A drone's delivery box hangs by this one part from a latch pin 8 mm across, with two flats 4.4 mm apart, which locks or frees it by a quarter turn under up to 134 N. From the pin's axis, the part enters from below through a funnel that narrows to 25.4 × 6.6 mm, must touch a switch 9 mm above the axis and 6.5 mm to one side, and must be able to rise 0.8 mm when locked. Below, it passes through a 17.3 × 5.3 mm slot in the box's lid, whose top lies 24.8 mm down, and must pull up on a 2 mm metal plate inside, which has a slot of 17.4 × 5.4 mm and whose underside lies 86 mm down; it is used daily outdoors, and 60 are made a year.

Everything depends on a keyhole that is open at the top. Its slot is 4.9 mm wide, so the pin passes when its flats stand upright. Turned a quarter, the pin is caught by 1.5 mm on each side. The eye is 8.3 mm wide and 0.8 mm longer than it is wide, which gives the rise.

Each prong carries 67 N about 5 mm off its middle. The pin's edges bear on the round of the eye, so without friction they also push each prong outward with 67 × 3.32 / 2.49 = 89 N, 3.3 mm above the narrowest section. On that section of 7.85 × 5 mm this makes (67 × 5 + 89 × 3.3) / 51 + 67 / 39 = 14 MPa. Wear decides the material, not strength: 420 stainless steel, hardened to 45 HRC.

The head is 24 mm wide and the shank 17 mm, so the lug drops into the lid from above and stops on its shoulders. A 5 mm cross pin under the metal plate then takes the load.

The tip is ground on both faces at 30° to a 2 mm edge, and its corners are cut off, so that it finds the slot.

A flat shape like this is cut by laser from 5 mm sheet.

The part in FreeCAD (millimetres):

```python
"""Case lug. A cross pin under the backing plate carries the case; its keyhole hangs on the latch pin, and its tip is tapered to find the slot.
Drawn flat: y runs up from the lid's lower edge, with the latch pin's axis at y = 128, and the thickness runs from z = 0 to 5."""

import math
import FreeCAD as App
import Part
from FreeCAD import Vector

cargo_z = -125
latch_z = -40
latch_d = 8
latch_flats = 4.4
socket_roof = -64
case_lift = 0.8
case_z = -293
lid_pad_z = 44
neck_z, lug_eye_z = cargo_z + socket_roof - case_lift - case_z, cargo_z + latch_z - case_z
lug_w = 24
lug_t = 5
lug_shank = 17
lug_tip = 9
lug_taper = 1.5
backing_t = 2


def mirrored(half):
    """A closed outline from its right half."""
    return [*half, *[(-x, y) for x, y in reversed(half)]]


keyhole_d, keyhole_w, lug_pin_d = latch_d + 0.3, latch_flats + 0.5, 5
lug_pin_z = lid_pad_z - backing_t - lug_pin_d / 2
keyhole_z = lug_eye_z - 0.22


def lug_blank():
    top, shoulder = lug_eye_z + lug_tip, neck_z + 0.5
    points = [Vector(x, y, 0) for x, y in mirrored([
        (lug_shank / 2 - 2, lug_pin_z - 9), (lug_shank / 2, lug_pin_z - 7), (lug_shank / 2, shoulder), (lug_w / 2, shoulder), (lug_w / 2, top - 3), (lug_w / 2 - 3, top),
        (keyhole_w / 2 + 1.5, top), (keyhole_w / 2, top - 2), (keyhole_w / 2, keyhole_z)])]
    blank = Part.Face(Part.makePolygon(points + points[:1])).extrude(Vector(0, 0, lug_t))

    r, low = keyhole_d / 2, keyhole_z - case_lift
    slot = Part.Wire([
        Part.Arc(Vector(r, keyhole_z, 0), Vector(0, keyhole_z + r, 0), Vector(-r, keyhole_z, 0)).toShape(),
        Part.LineSegment(Vector(-r, keyhole_z, 0), Vector(-r, low, 0)).toShape(),
        Part.Arc(Vector(-r, low, 0), Vector(0, low - r, 0), Vector(r, low, 0)).toShape(),
        Part.LineSegment(Vector(r, low, 0), Vector(r, keyhole_z, 0)).toShape(),
    ])
    keyhole = Part.Face(slot).extrude(Vector(0, 0, lug_t))
    pin_hole = Part.makeCylinder(lug_pin_d / 2, lug_t, Vector(0, lug_pin_z, 0))
    return blank.cut(keyhole).cut(pin_hole)


top = lug_eye_z + lug_tip
lug = lug_blank()
for z, way in ((0, 1), (lug_t, -1)):
    start = Vector(-lug_w, top - lug_taper / math.tan(math.radians(30)), z)
    wedge = Part.makePolygon([start, Vector(-lug_w, top, z), Vector(-lug_w, top, z + way * lug_taper), start])
    lug = lug.cut(Part.Face(wedge).extrude(Vector(2 * lug_w, 0, 0)))

result = lug
Part.show(result)
```
